Upper shell of a 15 g toy quadcopter; it holds the motors and is the coloured, glossy face. 200,000 a year. Must survive 2 m falls. Datum: centre axis, z up from the ground, tail +y; mm.

- Motors: four 6.0 cans on a 32 square, tops at z 13.7; 76 mN upward each.
- Propellers: 2.6 hubs from z 14.5; blades sweep above z 17.5.
- Lower shell: seam at z 8.5; sides hollowed to radius 17, 10 from centre; motor cups 8.6 across. Its guard bridges start 4.65 outside each motor axis, up to z 9.2. Two posts beside each screw carry the circuit board at z 9.8. Two tail lugs, 1.1 wide at x ±2.9, reach z 11.1.
- Circuit board: z 9.8 to 10.6; 1.0 holes 11.3 out on the front diagonals.
- Screws: four 1.2 thread-forming, 13.5 out on the diagonals, tips at z 13.
- Tail: charging socket 4.25 wide, top z 14.0; switch knob between the lugs.
- Sensor foam: 3.5 square, against the roof at (-5.2, 5.6).

The shell is seen, dropped and made in quantity, so it is ABS, injection moulded in a polished cavity, with 1 mm walls. The roof crowns at z 16.2, below the blades.

Each motor sits in a collar. Its bore is 5.94 mm over the top 3 mm, a light grip on the 6.0 mm can, and a 1 mm lip above the can takes the thrust. A 3.8 mm eye in the lip clears the hub. The four windows round each collar are open at the top, so the mould needs no slides.

Screw bosses come down to the board's top at z 10.6. That clamps the board and gives the screws 2.4 mm of thread, two diameters. Two 0.9 mm pins locate the board by its front holes.

The tail notch is stepped: 7.3 mm wide for the lugs, then about 4.8 mm wide up to z 14.3 for the socket.

The model, in CadQuery:

```python
"""Canopy."""

import math
import cadquery as cq

SPACING = 32  # motor to motor
POD_R = SPACING / math.sqrt(2)
SEAM = 8.5  # canopy on lower shell
SKIN = 1
DRAFT = 1.5
WAIST, FLANK_R = 10, 17  # half width between the arms, and radius of the hollow sides
CROWN, DOME_R, LEAN_R, SHOULDER_R = 16.2, 47, 24, 1.5
POD_D, COLLAR_STEP, COLLAR_TOP, EYE_D, NECK_EDGE = 8.6, 12, 14.7, 3.8, 1.3
NECK_D = 7.9
WINDOW_W, WINDOW_ANGLES = 1.8, (68, 137, -137, -68)  # open at the top, so that the mould needs no slides
RIB_ANGLE, RIB_W, RIB_R, RIB_TOP = 41, 1, 4.45, 13.6
FOOT_H = 1.7
SCREW_R = 13.5
SCREW_L = 6
SCREW_SEAT = 7
SCREW_HOLE = 1.4
SCREW_PILOT = 0.95
PORT_W, PORT_TOP = 4.8, 14.3  # notch in the tail for switch and charging socket
KEY_X, KEY_W, KEY_H = 2.9, 1.1, 2.6
DOWEL_R = 11.3
DOWEL_D = 0.9
MOTOR_D = 6
MOTOR_L = 12
MOTOR_Z = FOOT_H
MOTOR_TOP = MOTOR_Z + MOTOR_L
BOARD_Z = 9.8
BOARD_T = 0.8
BOARD_TOP = BOARD_Z + BOARD_T


def lean(height, angle=DRAFT):
    return height * math.tan(math.radians(angle))


def turned(points, rounds=()):
    """A solid of revolution about z through (radius, z) points; rounds: (index of a point, radius)."""
    half = cq.Sketch().polygon([*points, points[0]])
    for index, radius in rounds:
        corner = cq.selectors.NearestToPointSelector((*points[index], 0))
        half = half.reset().vertices(corner).fillet(radius)
    return cq.Workplane("XZ").placeSketch(half.reset()).revolve(360, (0, 0, 0), (0, 1, 0))


def peg(d, z0, z1, angle=DRAFT):
    """A round boss or core pin, d across at z0 and slimmer toward z1."""
    return turned([(0, z0), (d / 2, z0), (d / 2 - lean(abs(z1 - z0), angle), z1), (0, z1)])


def pad(w, l, z0, z1, at=(0, 0), angle=DRAFT):
    """A block or pocket, w by l at z0 and smaller toward z1."""
    less = lean(abs(z1 - z0), angle)
    return (
        cq.Workplane("XY", origin=(*at, z0))
        .rect(w, l)
        .workplane(offset=z1 - z0)
        .rect(w - 2 * less, l - 2 * less)
        .loft(ruled=True)
    )


def around(part, radius, angles):
    """Copies of a part, moved out along x by the radius and turned about z."""
    out = part.translate((radius, 0, 0))
    copies = [out.rotate((0, 0, 0), (0, 0, 1), a).val() for a in angles]
    return cq.Workplane(obj=cq.Compound.makeCompound(copies))


def on_arms(part, radius):
    return around(part, radius, (45, 135, 225, 315))


def on_front_arms(part, radius):
    return around(part, radius, (-135, -45))


def dome(inset=0.0):
    """The canopy's body without its collars; with an inset, the room inside it."""
    foot, reach = SEAM - bool(inset), POD_R - 2 + inset / 2
    centre_x, centre_z = FLANK_R + LEAN_R, SEAM - lean(LEAN_R)
    side = lambda z: (centre_x - math.sqrt((LEAN_R - inset) ** 2 - (z - centre_z) ** 2), z)
    roof = lambda r: (r, CROWN - DOME_R + math.sqrt((DOME_R - inset) ** 2 - r * r))
    flank = (
        cq.Workplane("XZ")
        .moveTo(*side(foot))
        .threePointArc(side(COLLAR_STEP), side(CROWN + 1))
        .lineTo(0, CROWN + 1)
        .lineTo(0, foot)
        .close()
        .revolve(360, (0, 0, 0), (0, 1, 0))
    )
    body = (
        cq.Workplane("XZ")
        .moveTo(*roof(0))
        .threePointArc(roof(reach / 2), roof(reach))
        .lineTo(reach, foot)
        .lineTo(0, foot)
        .close()
        .revolve(360, (0, 0, 0), (0, 1, 0))
        .cut(around(flank, WAIST + FLANK_R, (0, 90, 180, 270)))
    )
    return (
        body.edges()
        .filter(lambda e: e.geomType() == "BSPLINE" and e.Length() > WAIST / 2)
        .fillet(SHOULDER_R - inset)
    )


def collar_room():
    """The motor's bore: a lead-in, then a light grip up to the lip."""
    grip = MOTOR_D / 2 - 0.03
    return turned(
        [
            (0, SEAM - 1),
            (grip + 0.3, SEAM - 1),
            (grip + 0.3, SEAM),
            (grip + 0.03, SEAM + 0.4),
            (grip, MOTOR_TOP - 3),
            (grip, MOTOR_TOP),
            (0, MOTOR_TOP),
        ],
        [(5, 0.25)],
    )


def port():
    notch, keys = [
        pad(w, 5, SEAM - 1, top, at=(0, WAIST - 1), angle=1)
        for w, top in ((PORT_W + 0.2, PORT_TOP), (2 * KEY_X + KEY_W + 0.4, SEAM + KEY_H + 0.2))
    ]
    return notch.union(keys)


r, neck, pilot, tip = POD_D / 2, NECK_D / 2, SCREW_PILOT / 2, SCREW_SEAT + SCREW_L

rib = (
    pad(RIB_R - MOTOR_D / 2, RIB_W, SEAM, RIB_TOP, at=((RIB_R + MOTOR_D / 2) / 2, 0), angle=0.7)
    .edges(">Z")
    .edges(">X")
    .fillet(0.6)
)
window = pad(2, WINDOW_W + 0.1, COLLAR_TOP + 0.5, COLLAR_STEP + 0.1, at=(MOTOR_D / 2 + 0.6, 0), angle=1)
windows = around(window, 0, WINDOW_ANGLES).cut(peg(MOTOR_D - 0.12, COLLAR_STEP, COLLAR_TOP + 1, 1))
collar = (
    turned(
        [
            (0, SEAM),
            (r, SEAM),
            (r - lean(COLLAR_STEP - SEAM, 0.8), COLLAR_STEP),
            (neck, COLLAR_STEP),
            (neck - 0.04, COLLAR_TOP),
            (0, COLLAR_TOP),
        ],
        [(2, 0.2), (4, NECK_EDGE)],
    )
    .union(around(rib, 0, (RIB_ANGLE, -RIB_ANGLE)))
    .cut(windows)
)

screw_boss = pad(SCREW_PILOT + 2.2 * SKIN, 4 * SCREW_HOLE, CROWN, BOARD_TOP, angle=0.7)
dowel_boss = pad(2, DOWEL_D + 0.4, CROWN, BOARD_TOP, at=(0.35, 0), angle=0.7)
dowel = turned(
    [
        (0, BOARD_Z),
        (DOWEL_D / 2 - 0.2, BOARD_Z),
        (DOWEL_D / 2, BOARD_Z + 0.3),
        (DOWEL_D / 2, BOARD_TOP),
        (0, BOARD_TOP),
    ]
)
bosses = (
    on_arms(screw_boss, SCREW_R)
    .union(on_front_arms(dowel_boss, DOWEL_R))
    .union(on_front_arms(dowel, DOWEL_R))
    .intersect(dome(SKIN / 2))
)

screw_hole = turned(
    [
        (0, BOARD_TOP),
        (pilot + 0.2, BOARD_TOP),
        (pilot, BOARD_TOP + 0.2),
        (pilot, tip + 0.5),
        (0, tip + 0.5),
    ],
    [(3, 0.3)],
)
canopy = (
    dome()
    .union(on_arms(collar, POD_R))
    .cut(dome(SKIN))
    .union(bosses)
    .cut(on_arms(collar_room(), POD_R))
    .cut(on_arms(peg(EYE_D, COLLAR_TOP, MOTOR_TOP, 3), POD_R))
    .cut(on_arms(screw_hole, SCREW_R))
    .cut(port())
)

result = canopy
```
